Design the clear vessel of a throw-away electroporation cuvette, 1,000,000 a year. Heights are from the chamber floor, distances from the vertical axis.

- Two aluminium H sections, from 2 to 25.5 mm up, are its broad walls. Wet faces, 11 mm wide, lie at 1.0 mm; inner plates are 0.9 mm thick, webs 2 mm. Outer plates, 12.5 mm wide, span 4.85 to 6.25 mm and stay bare outside.
- It holds 350 µl between the metal without leaking, and drains to a 1.5 mm pipette stem.
- Outside: 12.5 mm square, 45 mm high, for 12.65 to 13 mm chambers. Plain ones are 25 mm deep; others have a slot, 3 mm wide and 1.5 mm deep, in one metal side's middle from 25 mm up, which it must engage.
- A cap slides 4.5 mm down over the top; its four ribs start 6.7 mm out and bear at 6.1 mm.

Expect -20 to 40 °C and ethanol wipes.

The vessel must grip two metal sections and seal on them, so it is injected round both in one shot. Polycarbonate is clear and tough enough to stay shrunk on metal when chilled.

A steel blade forms the well and draws out of the mouth, so the plastic ends have 0.5° of draft. The well is 9.2 mm wide at its top, which leaves at least 0.9 mm of each wet face buried at either end. Its V floor, lowest at 3 mm, gathers the last drop. That gives 400 µl. A 0.5 mm lip covers the metal's top ends, and slopes lead up to a 10 mm square mouth.

Below, a ledge covers the inner plates' corners, and two rails stand on the floor. The key, 1 mm proud from 26 mm up, clears a plain chamber and enters the slot. The rim's chamfer brings its edge in to 6.0 mm, so the cap's ribs find it from 0.7 mm off.

The model, in build123d:

```python
"""Body."""

from math import radians, tan
from build123d import *

SIDE = 12.5  # standard cuvette, 12.5 x 12.5 x 45, for a sprung holder of 12.65 to 13
HEIGHT = 45
CORNER_R = 0.3
DRAFT = 0.5  # bore, well and the channel under the base
MOUTH = 10  # standard cuvette, 10 x 10 inside, at the top of the drafted bore
MOUTH_LEAD = 0.5  # lead-in for the pipette
RIM_LEAD, RIM_LEAD_H = 0.25, 0.7  # lead-in for the cap, round the outside of the rim
BORE_R = 0.5
FUNNEL_H = 3
LAND = 0.5  # lip of plastic over each inner plate's sawn edge
GAP = 2  # between the electrodes, within 0.05; the mould's core sets it
WELL_W = 9.2  # at its top
FLOOR_Z = 3  # lowest point of the well, which holds 400 microlitres
FLOOR_RISE = 0.5  # V floor that gathers the last drop
BASE_W, BASE_D, BASE_H = 10, 11, 2
LEDGE = 0.6  # the side walls run on under the inner plates' corners
RAIL_W, RAIL_H = 1, 0.8
KEY_W, KEY_H, KEY_OUT, KEY_DRAFT = 2, 2.5, 1, 10
ELECTRODE_H = 23.5
OUTER_T = 1.4
INNER_W, INNER_T = 11, 0.9  # wider than the well by 0.9 or more at each end, where the plastic seals on it
WEB_T = 2
ROOT_R = 0.4
ELECTRODE_TOP = BASE_H + ELECTRODE_H
WELL_TOP = ELECTRODE_TOP + LAND
SHOULDER = ELECTRODE_TOP + FUNNEL_H
KEY_Z = SHOULDER - KEY_H / 2
ON_FLOOR = (Align.CENTER, Align.CENTER, Align.MIN)
ELECTRODE_PLACES = [Location((0, 0, BASE_H), (0, 0, turn)) for turn in (0, 180)]


def electrode_section():
    """Corners (x, y, radius) of the H, about the cuvette's axis. The outer plate is flush with the body."""
    contact, back = SIDE / 2, SIDE / 2 - OUTER_T
    wetted, buried = GAP / 2, GAP / 2 + INNER_T
    half = [
        (SIDE / 2, -contact, CORNER_R),
        (SIDE / 2, -back, 0),  # sharp, as the mould shuts off here
        (WEB_T / 2, -back, ROOT_R),
        (WEB_T / 2, -buried, ROOT_R),
        (INNER_W / 2, -buried, CORNER_R),
        (INNER_W / 2, -wetted, CORNER_R),
    ]
    return half + [(-x, y, r) for x, y, r in reversed(half)]


def make_electrode():
    corners = electrode_section()
    with BuildPart() as electrode:
        with BuildSketch() as section:
            Polygon(*[(x, y) for x, y, _ in corners], align=None)
            for x, y, radius in corners:
                if radius:
                    fillet(section.vertices().sort_by_distance((x, y, 0))[0], radius)
        extrude(amount=ELECTRODE_H)
    return electrode.part


def make_bore():
    """The room inside the body: chamber, funnel and well."""
    with BuildPart() as bore:
        with BuildSketch(Plane.XY.offset(HEIGHT)):
            RectangleRounded(MOUTH, MOUTH, BORE_R)
        extrude(amount=FLOOR_Z - HEIGHT, taper=DRAFT)

        # Funnel and well, across the gap
        with BuildSketch(Plane.YZ):
            half = [(GAP / 2, 0), (GAP / 2, WELL_TOP), (MOUTH / 2, SHOULDER), (MOUTH / 2, HEIGHT)]
            Polygon(*half, *[(-y, z) for y, z in reversed(half)], align=None)
        extrude(amount=SIDE, both=True, mode=Mode.INTERSECT)

        # The well's drafted ends and V floor, along the gap
        with BuildSketch(Plane.XZ):
            foot = FLOOR_Z + FLOOR_RISE
            half = [(WELL_W / 2 - (WELL_TOP - foot) * tan(radians(DRAFT)), foot), (WELL_W / 2, WELL_TOP),
                    (MOUTH / 2, SHOULDER), (MOUTH / 2, HEIGHT)]
            Polygon((0, FLOOR_Z), *half, *[(-x, z) for x, z in reversed(half)], align=None)
        extrude(amount=SIDE, both=True, mode=Mode.INTERSECT)

        # Lead-in at the mouth
        with BuildSketch(Plane.XY.offset(HEIGHT)):
            RectangleRounded(MOUTH + 2 * MOUTH_LEAD, MOUTH + 2 * MOUTH_LEAD, BORE_R + MOUTH_LEAD)
        extrude(amount=-1.5 * MOUTH_LEAD, taper=45)
    return bore.part


def make_envelope():
    """The outside of body and electrodes together."""
    with BuildPart() as envelope:
        with BuildSketch(Plane.XY.offset(BASE_H)):
            RectangleRounded(SIDE, SIDE, CORNER_R)
        extrude(amount=HEIGHT - BASE_H)
        rim = envelope.faces().sort_by(Axis.Z)[-1]
        chamfer(rim.edges(), RIM_LEAD, RIM_LEAD_H, reference=rim)

        # Ledge between the outer plates
        with BuildSketch(Plane.XY.offset(BASE_H)):
            Rectangle(SIDE, SIDE - 2 * OUTER_T)
        extrude(amount=-LEDGE)

        # Base, with a channel that leaves two rails
        Box(BASE_W, BASE_D, BASE_H, align=ON_FLOOR)
        with BuildSketch(Plane.XZ):
            RectangleRounded(BASE_W - 2 * RAIL_W, 2 * RAIL_H, CORNER_R)
        extrude(amount=SIDE / 2, both=True, taper=-DRAFT, mode=Mode.SUBTRACT)

        # Key
        with BuildSketch(Plane.XZ.offset(-SIDE / 2)):
            with Locations((0, KEY_Z)):
                SlotOverall(KEY_H, KEY_W, rotation=90)
        extrude(amount=-KEY_OUT, taper=KEY_DRAFT)
    return envelope.part


envelope, bore, electrode = make_envelope(), make_bore(), make_electrode()
with BuildPart() as body:
    add(envelope)
    add(bore, mode=Mode.SUBTRACT)
    with Locations(*ELECTRODE_PLACES):
        add(electrode, mode=Mode.SUBTRACT)

result = body.part
```
